Design the wall that carries the chain saw of a harvester head, and forms the front of the box in which the saw bar parks. One per head, 150 a year.

Datum: the middle of the stem's passage, a circle of 730 mm; x across, z up.

- Saw motor at (48, 562): body 116 mm, through the wall; flange behind it with four M12 screws on a 162 mm circle, at 45°.
- Parked bar: from the motor's axis, 35° below level toward -x, 924 mm long.
- Post of the saw's swing cylinder, 56 mm, at (-392, 432): 15 kN, 72 mm behind the wall.
- M18 x 1 switch at (-86, 510). It senses the parked bar by its chain tensioner, which is 72 mm wide.
- Hoses through 60 mm grommets, for a 12 mm wall, at (-250, 580) and (215, 550).
- Two buffer brackets in front, x ±249 to ±361, z 664 to 803: about 5 kN each, more when the head swings in.

The box's top narrows to x ±185 at z 950. Wood chips and oil fly about.

The wall has to hold the motor, cover the bar and leave the stem free. One flat S355 plate does all three, except that the bar's nose stays uncovered. It is laser-cut and welded into the frame.

I make it 12 mm thick. The grommets want that, and it gives the M12 motor screws a thread as long as their diameter, so no nuts are needed in front of the wall. These threads and the switch's are tapped after welding.

The weak spot is the post of the swing cylinder. Its 15 kN at 72 mm make 1080 Nm, which would bend the bare wall at the post's weld to about 3 x 1,080,000 / (π x 28 x 12²) = 256 MPa. That is below the 355 MPa at which S355 yields, but it can return with every cut, and a weld's edge stands only about 110 MPa a million times. The bare wall would be likely to crack there. So it has a 12 mm thick S355 doubler of 140 mm diameter on its rear face, welded on all round. At the doubler's edge, 3 x 1,080,000 / (π x 70 x 12²) = 102 MPa are left. That is not far below 110, but the box's rim is only 17 mm away, and both need room for their welds.

The post stands on the wall, in the doubler's hole. In a close hole its weld would reach only the doubler. The hole is therefore 62 mm wide at the wall and opens at 45° to 86 mm, and the weld that fills it joins post, doubler and wall. Round this weld wall and doubler share the moment. If each bent by itself, the doubler would get 3 x 1,080,000 / (π x 43 x 2 x 12²) = 83 MPa at the weld's edge. The wall, which the weld leaves at 62 mm diameter already, would get 3 x 1,080,000 / (π x 31 x 2 x 12²) = 116 MPa, which is too much. But the doubler is welded to the wall at both its edges and can't slide on it, so the two bend largely as one plate of 24 mm. Such a plate gets only 3 x 1,080,000 / (π x 31 x 24²) = 58 MPa there. Both of the doubler's welds are needed for this.

The throat is an arc of 368 mm radius, 3 mm outside the stem's passage. The motor's hole is 120 mm, 2 mm clear all round. Toward -x the outline follows the parked bar down to a rounded tip. The bar's nose reaches 35 mm beyond it, and the chain's cutters 48 mm. The wall does not cover these; a steel loop on the box's rim stands beside them.

At the top the box narrows, and at the height of the buffer brackets its sloping sides would leave their outer ends unsupported. Two square ears, out to x ±372 and up to z 818, back the brackets over their whole width.

The part in CadQuery (millimetres):

```python
"""Saw plate. Carries the saw motor; its ears back the tilt buffers.

The middle of the stem's passage, the brief's datum, is at (0, 300) here, and y is the brief's z. The rear face lies at z = 0, the front at z = 12. The doubler is behind, down to z = -12.
"""

import math
import cadquery as cq

NEAR, FAR = -1, 1
SIDES = (NEAR, FAR)
STEM_Z = 300
SAW_PLATE_T = 12
GROMMET_D = 60
SAW_GROMMETS = ((-250, 880), (215, 850))
BOX_KNEE, BOX_TOP, BOX_TOE, BOX_FAR_Z, BOX_TIP_R = (372, 985), (185, 1250), (-762, 200), 740, 130
BOX_HEEL_X = -440
BOX_THROAT_R = 368
SAW_AT = (48, 862)
SAW_PARK = 215
SAW_MOTOR_D = 116
SAW_PCD = 162
SAW_BASE = (-392, 732)  # the post of the swing cylinder
DOUBLER_D, DOUBLER_T, DOUBLER_HOLE = 140, 12, 62  # the hole opens at 45° to the rear, for the weld that joins post, doubler and wall
HOME_REACH, HOME_LAP = 140, 2  # the parked tensioner's trailing edge laps the home switch's axis, and leaves it before the chain meets a stem
TENSIONER_HALF = 36


def sin(angle):
    return math.sin(math.radians(angle))


def cos(angle):
    return math.cos(math.radians(angle))


def swung(point, angle, centre=(0, 0)):
    x, y = point[0] - centre[0], point[1] - centre[1]
    return centre[0] + x * cos(angle) - y * sin(angle), centre[1] + x * sin(angle) + y * cos(angle)


def plate(*corners):
    """A plate with corners (x, y), or (x, y, radius) where they are rounded."""
    body = cq.Workplane("XY").polyline([c[:2] for c in corners]).close().extrude(SAW_PLATE_T)
    for x, y, *radius in corners:
        if radius:
            corner = cq.selectors.NearestToPointSelector((x, y, SAW_PLATE_T / 2))
            body = body.edges("|Z").edges(corner).fillet(radius[0])
    return body


BOX_PATH = [(*BOX_KNEE, 40), (*BOX_TOP, 75), (-BOX_TOP[0], BOX_TOP[1], 75), (-BOX_KNEE[0], BOX_KNEE[1], 40)]
BOX_TIP = [(*BOX_TOE, BOX_TIP_R), (BOX_HEEL_X, BOX_TOE[1], 40)]
HOME_AT = swung((SAW_AT[0] + HOME_REACH, SAW_AT[1] - TENSIONER_HALF + HOME_LAP), SAW_PARK, SAW_AT)

throat = cq.Workplane("XY").center(0, STEM_Z).circle(BOX_THROAT_R).extrude(SAW_PLATE_T)
piece = plate((BOX_KNEE[0], BOX_FAR_Z - 35, 30), *BOX_PATH, *BOX_TIP, (-300, 340), (150, 580)).cut(throat)

for side in SIDES:
    piece = piece.union(plate((side * 200, 960), (side * BOX_KNEE[0], 960), (side * BOX_KNEE[0], 1118, 12), (side * 200, 1118)))

doubler = (
    cq.Workplane("XZ", origin=(*SAW_BASE, 0))
    .polyline([
        (DOUBLER_HOLE / 2, 0),
        (DOUBLER_D / 2, 0),
        (DOUBLER_D / 2, -DOUBLER_T),
        (DOUBLER_HOLE / 2 + DOUBLER_T, -DOUBLER_T),
    ])
    .close()
    .revolve(360, (0, 0), (0, 1))
)
piece = piece.union(doubler)

result = (
    piece.faces(">Z").workplane(origin=(0, 0, 0))
    .pushPoints(SAW_GROMMETS).hole(GROMMET_D)
    .pushPoints([HOME_AT]).hole(18)
    .pushPoints([SAW_AT]).hole(SAW_MOTOR_D + 4)
    .center(*SAW_AT).polarArray(SAW_PCD / 2, 45, 360, 4).hole(12)
)
```
